A drone's landing legs come off for transport, and this collar draws each one tight to its socket, by hand, with wet gloves and without tools. The aluminium socket has an M30 × 1.5 outside thread that runs 10 mm up from its end face; the leg's flange, 28 mm across and 3 mm thick, seats on that face, and below the flange the leg is 25 mm across. If one skid touches down first, 80 N acts 98 mm to the side of the joint. We build 1,000 a year for use at -20 to 50 °C.

The collar is a union nut: a thread above, a lip below, and the leg's flange between them. The lip is 3 mm thick and leaves a 25.4 mm hole, enough to turn freely round the leg. Nine millimetres of thread engage the socket.

A touchdown on one skid gives 80 N × 0.098 m = 7.8 N m. If the collar alone held that, the flange would tip on its rim, 14 mm from the axis, against half the lip's bearing ring, whose pull centres 8.5 mm beyond the axis. With that lever of 22.5 mm it would pull with about 350 N. On the half ring's 55 mm², that is 6.4 MPa, which glass-filled nylon carries easily. Nylon also won't seize on an aluminium thread.

Two wings, 3.8 mm thick, stand out 9 mm from the 36 mm body and give wet fingers a 54 mm span to turn. Body and wings are moulded together, round a plain stepped core that leaves about 1 mm of wall to cut away; a solid slug 36 mm across would set with voids where the thread goes. The bore and its fine thread are cut afterwards, which saves an unscrewing core in the mould.

The model, in build123d:

```python
"""Leg collar, in its place on the leg: Z points up the leg, and the socket's end face is at z = -42."""

import math
from build123d import *

SOCKET_D = 30
SOCKET_L = 42
PLUG_FLANGE = 3
PLUG_D = 25
COLLAR_D, COLLAR_Z, COLLAR_WING = 36, (-48, -33), 27


def oblong(x0, x1, y0, y1, r=0):
    return [(x1, y0, r), (x1, y1, r), (x0, y1, r), (x0, y0, r)]


def corners(points):
    """Each corner of a closed figure: its point, its radius, and the ways back and onward."""
    for before, (x, y, *r), after in zip(points[-1:] + points[:-1], points, points[1:] + points[:1]):
        here = Vector(x, y)
        yield here, r[0] if r else 0, (Vector(*before[:2]) - here).normalized(), (Vector(*after[:2]) - here).normalized()


def inset(points, by):
    """A convex figure drawn in all round."""
    return [(*tuple(p + (a + b).normalized() * by / math.sin(math.radians(a.get_angle(b)) / 2))[:2], r and max(r - by, 0.5)) for p, r, a, b in corners(points)]


def outline(points, plane=Plane.XY):
    """A sketch through corners (x, y) or (x, y, radius)."""
    with BuildSketch(plane) as sketch:
        with BuildLine():
            ends = []
            for p, r, a, b in corners(points):
                half = math.radians(a.get_angle(b)) / 2
                ends.append((p + a * r / math.tan(half), p + b * r / math.tan(half)))
                if r:
                    ThreePointArc(ends[-1][0], p + (a + b).normalized() * (r / math.sin(half) - r), ends[-1][1])
            for (_, start), (end, _) in zip(ends, ends[1:] + ends[:1]):
                Line(start, end)
        make_face()
    return sketch.sketch


def tiered(plan, tiers, plane=Plane.XY):
    """A drafted body: the plan, drawn in at each (height, inset)."""
    with BuildPart() as body:
        loft([outline(inset(plan, by), plane.offset(z)) for z, by in tiers], ruled=True)
    return body.part


def turned(profile, axis=Axis.Z):
    """A body of revolution from corners (radius, place along the axis)."""
    with BuildPart() as body:
        revolve(outline(profile, Plane.XZ if axis == Axis.Z else Plane.YX), axis)
    return body.part


COLLAR_BORE = [(PLUG_D / 2 + 0.2, COLLAR_Z[0]), (PLUG_D / 2 + 0.2, -SOCKET_L - PLUG_FLANGE), (SOCKET_D / 2 + 0.2, -SOCKET_L - PLUG_FLANGE), (SOCKET_D / 2 + 0.2, -SOCKET_L),
               (SOCKET_D / 2, -SOCKET_L), (SOCKET_D / 2, COLLAR_Z[1])]
bore = COLLAR_BORE

with BuildPart() as collar:
    add(turned([(0, COLLAR_Z[0]), (COLLAR_D / 2 - 0.3, COLLAR_Z[0], 2), (COLLAR_D / 2, COLLAR_Z[1]), (0, COLLAR_Z[1])]))
    add(tiered(oblong(-COLLAR_WING, COLLAR_WING, -1.9, 1.9, 1.6), [(COLLAR_Z[1], 0), (COLLAR_Z[0] + 2.5, 0.3)]))
    add(turned([(0, COLLAR_Z[0]), *bore, (0, COLLAR_Z[1])]), mode=Mode.SUBTRACT)

result = collar.part
```
